Two of a quadcopter's four rotors turn anticlockwise, seen from above. Design their propeller.

- Thrust: 1.03 N in hover, for the least power; 2.3 N at about 11,000 rpm, with 0.028 N m from the motor.
- Motor seat: flat, 11 mm across, with 16 radial grooves between radius 3.2 and 5.2 mm.
- Stud: round, 5 mm, standing 13.5 mm above the seat. The nut on top is 10.4 mm across and needs 6 mm of stud.
- The next rotor's axis is 175 mm away and turns an equal propeller. Keep at least 10 mm between the tips.
- Owners fit it by hand. It will hit grass and furniture.
- Quantity: 100,000 a year.

Hover power falls as the disc grows, so the propeller goes near the limit: 156 mm across, which leaves 19 mm to its neighbour. Two blades in one piece with the hub need no balancing of separate parts.

Glass-filled nylon keeps a thin blade stiff and survives knocks better than a brittle plastic. It is moulded. The blade is widest, about 19 mm, at 31 mm radius, and narrows to the tip. Its angle falls from 28° at the root to 10.5° at the tip, because the outer parts move faster. Thickness runs from about 2.5 mm at the hub down to 1 mm. The nose is round, and the trailing edge is 0.5 mm so that the mould fills.

The hub is 7.5 mm high, which leaves the nut its 6 mm of stud. Its bore is 5.1 mm, an easy fit by hand. Four pockets from below avoid a thick lump of plastic. The 2 mm spokes left between them press on the grooved seat, which carries the torque.

The other two rotors turn clockwise, and their propeller, the mirror image of this one, fits the same stud. If an owner swaps the two, they push down and the quadcopter flips at take-off, and without a mark nothing shows which is which. So each blade has the raised letters "CCW" on its upper side near the hub, 3 mm tall seen from above and 0.2 mm proud. With the same letters on both blades, the propeller stays balanced.

The mirrored propeller's designer is asked for "CW" in the same place and size. The arms' designer is asked for the letters of each arm's own rotor on top, beside the motor, also 3 mm tall and 0.2 mm proud, or the owner still can't tell where either propeller belongs. On both, the letters go on after any mirroring, or they read backwards.

The model, in build123d:

```python
"""Propeller CCW."""

from math import radians, tan
from build123d import *

WALL = 1.4  # the hub's rim
THIN = 1.2  # the hub's wall round the bore, measured from the stud
DRAFT = 0.6
SHAFT_D = 5
HUB_D, HUB_H = 13.4, 7.5
HUB_SPOKE = 2
BLADE = [(4, 4.4, -4.4, 28, 3, 3.6), (12, 6.1, -6, 28, 2.6, 4), (21, 7.5, -8.6, 25, 2.3, 4.4), (31, 8, -10.1, 21, 2, 4.7), (44, 7.6, -9.4, 16.5, 1.7, 4.9),
         (57, 6.4, -7.2, 13.5, 1.45, 4.8), (67, 5, -5.1, 12, 1.25, 4.6), (73.5, 3.9, -3.6, 11, 1.1, 4.4), (76.5, 3, -2.6, 10.5, 1.05, 4.3),
         (78, 1.5, -1, 10.5, 1, 4.2)]  # radius, leading edge, trailing edge, pitch angle, thickness, height
AEROFOIL = [(0, 0.6, 0.4), (0.25, 1, 0.25), (0.85, 0.7, 0.35)]  # control points: share of the chord, back and face as shares of the thickness
TRAILING_EDGE = 0.5  # the least land that the mould fills
LETTERS_X, LETTER_R, STROKE = (9.5, 12.8, 16.3), 1.5, 0.5  # the middles of C, C and W along the blade; half their height
LETTER_W = [(-1.75, 1.5), (-1, -1.5), (-0.5, -1.5), (0, 0.5), (0.5, -1.5), (1, -1.5), (1.75, 1.5),
            (1.25, 1.5), (0.75, -0.5), (0.25, 1.5), (-0.25, 1.5), (-0.75, -0.5), (-1.25, 1.5)]
LETTER_LIFT = 0.23  # straight up, which stands 0.2 proud of the sloping blade


def rise(run, angle):
    return run * tan(radians(angle))


def peg(x, y, d, root, tip, draft=DRAFT, plane=Plane.XY):
    """A boss or a core pin, d across at its tip."""
    base = Plane(plane.from_local_coords((x, y, root)), z_dir=plane.z_dir * (1 if tip > root else -1))
    length = abs(tip - root)
    return Solid.make_cone(d / 2 + rise(length, draft), d / 2, length, base) if draft else Solid.make_cylinder(d / 2, length, base)


def blade_section(radius, lead, trail, pitch, thick, height):
    """An aerofoil across the blade, with a round nose, an almost flat face and a thin trailing edge."""
    at = lambda share, up: Vector(radius, y := lead + (trail - lead) * share, height + rise(y, pitch) + up)
    back = [at(0, 0), *(at(share, thick * up) for share, up, _ in AEROFOIL), at(1, TRAILING_EDGE / 2)]
    face = [at(0, 0), *(at(share, -thick * down) for share, _, down in AEROFOIL), at(1, -TRAILING_EDGE / 2)]
    return Wire([Edge.make_bezier(*back), Edge.make_line(back[-1], face[-1]), Edge.make_bezier(*face[::-1])])


blade = Solid.make_loft([blade_section(*row) for row in BLADE])
# the letters CCW, which follow the blade's upper side
with BuildSketch() as mark:
    with Locations(*[(x, 0) for x in LETTERS_X[:2]]):
        Circle(LETTER_R)
        Circle(LETTER_R - STROKE, mode=Mode.SUBTRACT)
        Rectangle(LETTER_R + 0.1, 1.6, align=(Align.MIN, Align.CENTER), mode=Mode.SUBTRACT)
    with Locations((LETTERS_X[2], 0)):
        Polygon(*LETTER_W, align=None)
lifted = Pos(0, 0, LETTER_LIFT) * blade
letters = [Solid.extrude(letter, (0, 0, 2 * HUB_H)) & lifted for letter in mark.sketch.faces()]
with BuildPart() as propeller:
    add([peg(0, 0, HUB_D - 0.1, HUB_H / 2, z, 1) for z in (0, HUB_H)])
    with PolarLocations(0, 2):
        add([blade, *letters])
    add(peg(0, 0, SHAFT_D + 0.1, 0, HUB_H, 0), mode=Mode.SUBTRACT)
    # four pockets under the hub, between its spokes
    with BuildSketch():
        Circle(HUB_D / 2 - WALL)
        Circle(SHAFT_D / 2 + THIN, mode=Mode.SUBTRACT)
        with PolarLocations(0, 2, angular_range=180):
            Rectangle(HUB_D, HUB_SPOKE, mode=Mode.SUBTRACT)
    extrude(amount=HUB_H - 2.5, taper=2, mode=Mode.SUBTRACT)

result = propeller.part
```
